Design the base frame of a six-wheeled indoor robot, 85 kg laden, 200 a year. Heights are from the floor, x and y from the middle of the drive axle, y to the rear.

- Drive wheels: 165 x 45 mm, at x ±190, moving up 8 and down 5.
- Battery: 170 wide, 156 long, 140 high, upright, as low as 30 mm of ground clearance allows, with 6 mm pads fore and aft. Its strap takes M4 at (±99, ±20).
- Rocker pivot blocks: against a wall at y 84, x ±104; M8 at heights 80 and 100, 5 mm dowels at 68 and 112. Each brings 290 N.
- Rocker tails: 28 x 8 mm, pass rearwards at x ±137, height 104. Buffers on them reach 123 and must land after 6 mm.
- Front castors: 100 high, offset 18 mm, at (±150, -149), M6 on a 48 mm square, 130 N each.
- Deck spacers: M6 at (±195, -148) and (±195, 122).
- Two electronics boxes behind the battery, centred at (±90, 142), each with four M4 on 162 x 68 mm.
- Axle caps: M5 at x ±128 and ±152, y ±19, tightened from below with a key.
- Cliff sensors: M12, looking down at (±203, ±180).
- Skirt: M4 at x ±233.6, y ±130, height 116; its sides lean in by 4° and draw in by 2° toward front and rear.

Battery, pivots and castors all want a different height, and one folded sheet can give all three. I use 4 mm S235, laser cut, bent and powder coated. Dowel holes and threads are plugged for the coating: 0.06 mm of powder on each side would use up the dowels' 0.1 mm of play. The sheet drops into a well 168 mm long inside, which is the battery plus its two pads, with its underside 32 mm above the floor. The well's rear wall takes the pivot blocks.

The front wing's underside lies at 100 for the castors. The rear wing's lies at 129, where the tails' buffers meet it after 6 mm. Two slots of 33 x 18 let the tails through the rear wall.

Cut-outs from x = 164 outwards clear the wheels by 3.5 mm and leave the well 328 mm wide. With the front castors turned forward, 260 N x 81 mm bends that width: 21 N m on 875 mm³, or 24 MPa. Four tabs, bent from the wings to the skirt's slope, are tapped M4.

The part in FreeCAD (millimetres):

```python
"""Chassis."""

import math
import FreeCAD as App
import Part
from FreeCAD import Vector


def tan(degrees):
    return math.tan(math.radians(degrees))


def at(point, up=(0, 0, 1)):
    """A place whose z points along up."""
    return App.Placement(Vector(*point), App.Rotation(Vector(0, 0, 1), Vector(*up)))


def corners(x, y):
    return [(-x, -y), (x, -y), (-x, y), (x, y)]


SIDES = (1, -1)  # the robot's left (+x), then its right
FRONT, REAR = -1, 1
CLEAR = {3: 3.4, 4: 4.5, 5: 5.5, 6: 6.6, 8: 9}  # clearance holes for screws
SLIP = 0.1  # holes that go over a dowel are so much over size
WALL = 3.5  # of the formed panels
DRAFT = 2
SKIRT_LOW = 25
SKIRT_HALF = 248
SKIRT_TAPER = 4
PLATE = 4  # chassis, deck, floor and top plate
PAN_Z, WELL_HALF = 32, 84  # underside and inside of the battery well
CASTOR_H = 100
CASTOR_HOLES = corners(24, 24)
CASTOR_X, CASTOR_Y = 150, 149
WING, WING_Z = (446, 400), {FRONT: CASTOR_H, REAR: 129}  # undersides; the rockers' tails swing under the rear wing
ARCH = (164, 96)  # cut-out for a wheel
PIVOT_BLOCK = 30
PIVOT_SCREW_Z = (80, 100)
PIVOT_DOWEL_Z = (68, 112)
CARRIER_X = 140
CARRIER_W = 40
SLAB = 8  # axle caps, tails and castor pads
CAP_SCREWS = corners(12, 19)
KEY_WAY = 10  # in the chassis, under each of the cap's screws
TAIL_X = 137
TAIL_WAY = (33, 18)
CLIFFS = corners(203, 180)
CLIFF_D = 12
STRAP_SCREWS = corners(99, 20)
BOX_AT = (90, 142)
BOX_SCREWS = corners(81, 34)
SPACERS = {end: [(side * 195, end * y) for side in SIDES] for end, y in ((FRONT, 148), (REAR, 122))}
PAN_TABS = (130, 116)
DOWEL_D = 5


def on_skirt(side, end, y, z):
    """On the skirt's side: z points out."""
    x = SKIRT_HALF - y * tan(DRAFT) - (z - SKIRT_LOW) * tan(SKIRT_TAPER)
    return at((side * x, end * y, z), (side, end * tan(DRAFT), tan(SKIRT_TAPER)))


def pin(d, depth):
    """The room of a hole that goes depth into a face at z = 0."""
    return Part.makeCylinder(d / 2, depth, Vector(0, 0, -depth))


def holes(places, d, depth):
    return [pin(d, depth).transformed(place.toMatrix()) for place in places]


def rounded(points, radii):
    """Face with its corners at points, each rounded to its radius (0 leaves it sharp)."""
    arcs = []
    for i, (p, r) in enumerate(zip(points, radii)):
        if r == 0:
            arcs.append((p, None, p))
            continue
        a = (points[i - 1] - p).normalize()
        b = (points[(i + 1) % len(points)] - p).normalize()
        half = a.getAngle(b) / 2
        setback = r / math.tan(half)
        middle = p + (a + b).normalize() * (r / math.sin(half) - r)
        arcs.append((p + a * setback, middle, p + b * setback))
    edges = []
    for i, (start, middle, end) in enumerate(arcs):
        edges.append(Part.LineSegment(arcs[i - 1][2], start).toShape())
        if middle is not None:
            edges.append(Part.Arc(start, middle, end).toShape())
    return Part.Face(Part.Wire(edges))


def rounded_box(size, radius, height):
    """Centred on z, with its base at z = 0."""
    x, y = size[0] / 2, size[1] / 2
    points = [Vector(-x, -y, 0), Vector(x, -y, 0), Vector(x, y, 0), Vector(-x, y, 0)]
    return rounded(points, [radius] * 4).extrude(Vector(0, 0, height))


def folded(points, t, r, half):
    """Bent sheet, t thick with inside radius r, about a middle line through points (x, z); it goes half to each side in y."""
    spots = [Vector(x, -half, z) for x, z in points]
    ways = [(b - a).normalize() for a, b in zip(spots, spots[1:])]
    lefts = [Vector(-w.z, 0, w.x) for w in ways]
    mitres = [lefts[0], *((a + b) * (1 / (1 + a.dot(b))) for a, b in zip(lefts, lefts[1:])), lefts[-1]]
    turns = [a.x * b.z - a.z * b.x for a, b in zip(ways, ways[1:])]
    outline, radii = [], []
    for side, step in ((-1, 1), (1, -1)):
        outline += [p + m * (side * t / 2) for p, m in zip(spots, mitres)][::step]
        radii += [0, *[r if side * turn > 0 else r + t for turn in turns][::step], 0]
    return rounded(outline, radii).extrude(Vector(0, 2 * half, 0))


def skirt_tabs(end, low, y, z, radius):
    """Two tabs, bent from a plate whose underside is at low, that lie against the skirt's sides."""
    tabs = []
    for side in SIDES:
        place = on_skirt(side, end, y, z)
        out = place.Rotation.multVec(Vector(0, 0, 1))
        inside = place.Base - out * (WALL + PLATE / 2)
        slope, middle = out.z / math.hypot(out.x, out.y), low + PLATE / 2 - inside.z
        tip = -math.copysign(10, middle)
        tab = folded([(-30, middle), (-middle * slope, middle), (-tip * slope, tip)], PLATE, radius, 13)
        turn = App.Rotation(Vector(0, 0, 1), math.degrees(math.atan2(out.y, out.x)))
        tabs.append(tab.transformed(App.Placement(inside, turn).toMatrix()))
    return tabs


def skirt_screws(y, z, ends=(FRONT, REAR)):
    return [on_skirt(side, end, y, z) for end in ends for side in SIDES]


def on_rear_wall(x, z):
    """Outside the battery well: z points to the rear."""
    return at((x, WELL_HALF + PLATE, z), (0, 1, 0))


def on_wings(spots):
    return [at((x, y, WING_Z[FRONT if y < 0 else REAR] + PLATE)) for x, y in spots]


def on_floor(spots):
    return [at((x, y, PAN_Z + PLATE)) for x, y in spots]


PIVOT_X = CARRIER_X - CARRIER_W / 2 - 1 - PIVOT_BLOCK  # the block's inner face
PIVOT_SCREWS, PIVOT_DOWELS = ([on_rear_wall(side * (PIVOT_X + PIVOT_BLOCK / 2), z) for side in SIDES for z in heights] for heights in (PIVOT_SCREW_Z, PIVOT_DOWEL_Z))

front, rear, floor, wall = WING_Z[FRONT] + PLATE / 2, WING_Z[REAR] + PLATE / 2, PAN_Z + PLATE / 2, WELL_HALF + PLATE / 2
chassis = folded([(-WING[1] / 2, front), (-wall, front), (-wall, floor), (wall, floor), (wall, rear), (WING[1] / 2, rear)], PLATE, PLATE, WING[0] / 2)
chassis = chassis.rotated(Vector(0, 0, 0), Vector(0, 0, 1), 90)

height = WING_Z[REAR] + PLATE
outline = rounded_box(WING, 36, height)
outline = outline.cut([Part.makeBox(100, 2 * ARCH[1], height, Vector(side * (ARCH[0] + 50) - 50, -ARCH[1], 0)) for side in SIDES])
chassis = chassis.common(outline)

tabs = []
for end, low in WING_Z.items():
    tabs += skirt_tabs(end, low, *PAN_TABS, PLATE)
chassis = chassis.fuse(tabs).removeSplitter()

cuts = holes(skirt_screws(*PAN_TABS), 4, 10)
cuts += holes(on_wings([(side * CASTOR_X + x, y - CASTOR_Y) for side in SIDES for x, y in CASTOR_HOLES] + SPACERS[FRONT] + SPACERS[REAR]), CLEAR[6], PLATE)
cuts += holes(on_wings([(side * BOX_AT[0] + x, BOX_AT[1] + y) for side in SIDES for x, y in BOX_SCREWS]), 4, PLATE)
cuts += holes(on_wings(CLIFFS), CLIFF_D + 0.5, PLATE)
cuts += holes(on_floor(STRAP_SCREWS), 4, PLATE)
cuts += holes(on_floor([(side * CARRIER_X + x, y) for side in SIDES for x, y in CAP_SCREWS]), KEY_WAY, PLATE)
cuts += holes(PIVOT_SCREWS, CLEAR[8], PLATE) + holes(PIVOT_DOWELS, DOWEL_D + SLIP, PLATE)
for side in SIDES:
    place = on_rear_wall(side * TAIL_X, CASTOR_H + SLAB / 2)
    cuts.append(rounded_box(TAIL_WAY, 3, -PLATE).transformed(place.toMatrix()))
chassis = chassis.cut(cuts).removeSplitter()

result = chassis
Part.show(result)
```
